Two of these a year join the flat sides of a stage robot's tower to the round deck that it turns on, one inside each side plate. Put the datum in the corner between deck and side plate, at mid-length. Under the deck, a bearing ring has M4 threads 43.1 mm to each side of the datum and 15.9 mm in from the plate. Holes lie 14 mm up: M4, 61 mm to each side, in one plate; in the other, M4 at the rear only, and M3 11 mm to each side. An M3 stud must stand 17 mm in and 27.5 mm toward the front, right on one plate and left on the other. Sloping end covers leave 69 mm each way at the deck and 66.9 mm at 25 mm up. A shove that tips the robot puts about 31 N on each part, up or down.

Two flat faces meet at a right angle, and stock angle already has that shape. I take 25 x 25 x 3 mm extruded 6063-T6, saw it to 132 mm and drill it in a jig. At two a year, that beats setting up a bend.

Half the length is 66 mm, so the top corners clear the sloping covers by 0.9 mm.

The level leg has two 4.5 mm holes, through which the M4 screws clamp leg and deck to the ring. It also has a 3 mm hole at each side, 17 mm in. Only the front one gets a clinch stud; the second makes the same piece fit either side of the tower. The upright leg has 4.5 mm holes at 61 mm and 3.4 mm holes at 11 mm.

The load is small: 31 N at about 15 mm bends a leg 132 mm long and 3 mm thick to some 2 MPa.

The model, in FreeCAD:

```python
"""Foot angle. The heel lies on the x axis."""

import math
import FreeCAD as App
import Part
from FreeCAD import Vector

BOTH = (-1, 1)
M3_CLEAR, M4_CLEAR = 3.4, 4.5
RING_INNER_PCD = 122
RING_SCREW = RING_INNER_PCD / 2 * math.sqrt(0.5)
STUD_X, STUD_Y = 27.5, 42
SIDE_T = 3
TOWER_W = 124
INSIDE = TOWER_W / 2 - SIDE_T
ANGLE_LEG, ANGLE_T, ANGLE_L, FOOT_SCREW_X, FOOT_SCREW_H = 25, 3, 132, 61, 14
RELIEF_X = 11

profile = [(0, 0), (ANGLE_LEG, 0), (ANGLE_LEG, ANGLE_T), (ANGLE_T, ANGLE_T), (ANGLE_T, ANGLE_LEG), (0, ANGLE_LEG), (0, 0)]
wire = Part.makePolygon([Vector(-ANGLE_L / 2, y, z) for y, z in profile])
angle = Part.Face(wire).extrude(Vector(ANGLE_L, 0, 0))

holes = []
for s in BOTH:
    holes.append(Part.makeCylinder(M4_CLEAR / 2, ANGLE_T + 2, Vector(s * RING_SCREW, INSIDE - RING_SCREW, -1)))
    holes.append(Part.makeCylinder(3 / 2, ANGLE_T + 2, Vector(s * STUD_X, INSIDE - STUD_Y, -1)))  # the front one takes a clinch stud
    holes.append(Part.makeCylinder(M4_CLEAR / 2, ANGLE_T + 2, Vector(s * FOOT_SCREW_X, -1, FOOT_SCREW_H), Vector(0, 1, 0)))
    holes.append(Part.makeCylinder(M3_CLEAR / 2, ANGLE_T + 2, Vector(s * RELIEF_X, -1, FOOT_SCREW_H), Vector(0, 1, 0)))

result = angle.cut(holes)
Part.show(result)
```
